A transformer's oil expansion vessel, a drum 940 mm across, lies crosswise off one end of the tank, above its low roof, on two posts. Design the post.

Each stands between two level plates, 460 mm along the tank by 150 mm across, whose facing sides are 1060 mm apart. Datum is the centre of the lower plate. Two M20 bolts go through each plate, 150 mm to either side along the tank and 20 mm outward from the centre, that is, away from the tank's middle. Their heads are on the post's side and must be reached with a spanner from the tank's middle.

The vessel weighs about 0.6 t and holds 2.1 m³ of oil when full, 1.8 t: 24 kN together. It lies off centre, so let one post be able to take it all. The drum's axis runs from post to post, so it would tip along the tank. Outdoors; 120 posts a year.

Weight is not the difficulty. What the post must do is hold a round vessel steady along the tank, where the other post stands abreast and cannot brace it, and still let a spanner reach four bolts.

A wide channel does both. Its back is 450 mm wide along the tank, the direction in which the drum would tip, and the bolts stand 300 mm apart within it. The legs are 140 mm deep. The open side faces the tank's middle, so all four bolt heads can be reached; a closed box would hide them.

The section of 8 mm plate has about 5570 mm², so even the whole 24 kN gives only 24 000 / 5570 = 4.3 MPa. S235 is plenty.

At 450 × 140 mm the channel leaves 5 mm of each plate all round for the weld. It is 1060 mm long with square ends, cut flat and folded twice at 16 mm inside radius.

The part in build123d (millimetres):

```python
"""Post. It stands on the lower plate's upper face, z = 0, with its toes on y = 0 and its back outward, toward +y; the plate's centre, the datum, is at y = 70."""

from build123d import *

LOW_Z = 2580
ROOF_T = 20
LOW_TOP = LOW_Z + ROOF_T
POST_W = 450
POST_DEPTH = 140
POST_T = 8
POST_TOP = 3690
POST_PLATE = (460, 150, 15)
CUT = Mode.SUBTRACT


def u_section(w, h, t, r=0):
    """A channel with its toes on v = 0 and its back at v = h; r is the inside radius of a folded one."""
    a, outer = w / 2, r + t if r else 0
    return [(-a, 0), (t - a, 0), (t - a, h - t, r), (a - t, h - t, r), (a - t, 0), (a, 0), (a, h, outer), (-a, h, outer)]


def outline(corners, plane=Plane.XY):
    """A sketch through corners (u, v) or (u, v, radius)."""
    points, arcs = [Vector(c[:2]) for c in corners], []
    for corner, before, p, after in zip(corners, points[-1:] + points, points, points[1:] + points):
        if r := sum(corner[2:]):
            a, b = (before - p).normalized(), (after - p).normalized()
            sine, cosine = (a - b).length / 2, (a + b).length / 2
            arcs.append((p + a * (r * cosine / sine), p + (a + b).normalized() * (r / sine - r), p + b * (r * cosine / sine)))
        else:
            arcs.append((p,))
    lines = [Edge.make_line(a[-1], b[0]) for a, b in zip(arcs, arcs[1:] + arcs) if (a[-1] - b[0]).length > 1e-6]
    with BuildSketch(plane) as sketch:
        make_face(lines + [Edge.make_three_point_arc(*arc) for arc in arcs if len(arc) == 3])
    return sketch.sketch


def prism(corners, span, plane=Plane.XY, mode=Mode.ADD):
    extrude(outline(corners, plane.offset(span[0])), span[1] - span[0], dir=plane.z_dir, mode=mode)


def boss(d, span, at=((0, 0),), axis="z", mode=Mode.ADD):
    """Cylinders over a span of the axis; at gives the two other coordinates in the order x, y, z."""
    k = "xyz".index(axis)
    with Locations(*[(*p[:k], sum(span) / 2, *p[k:]) for p in at]):
        Cylinder(d / 2, abs(span[1] - span[0]), rotation=((0, 90, 0), (90, 0, 0), (0, 0, 0))[k], mode=mode)


def bore(d, span, at=((0, 0),), axis="z"):
    boss(d, span, at, axis, CUT)


def plate(corners, t, *holes):
    """Raises an outline from z = 0 to the height t; each of holes is (diameter, places)."""
    with BuildPart() as part:
        prism(corners, (0, t))
        for d, places in holes:
            bore(d, (0, t), places)
    return part.part


result = plate(u_section(POST_W, POST_DEPTH, POST_T, 2 * POST_T), POST_TOP - LOW_TOP - 2 * POST_PLATE[2])
```
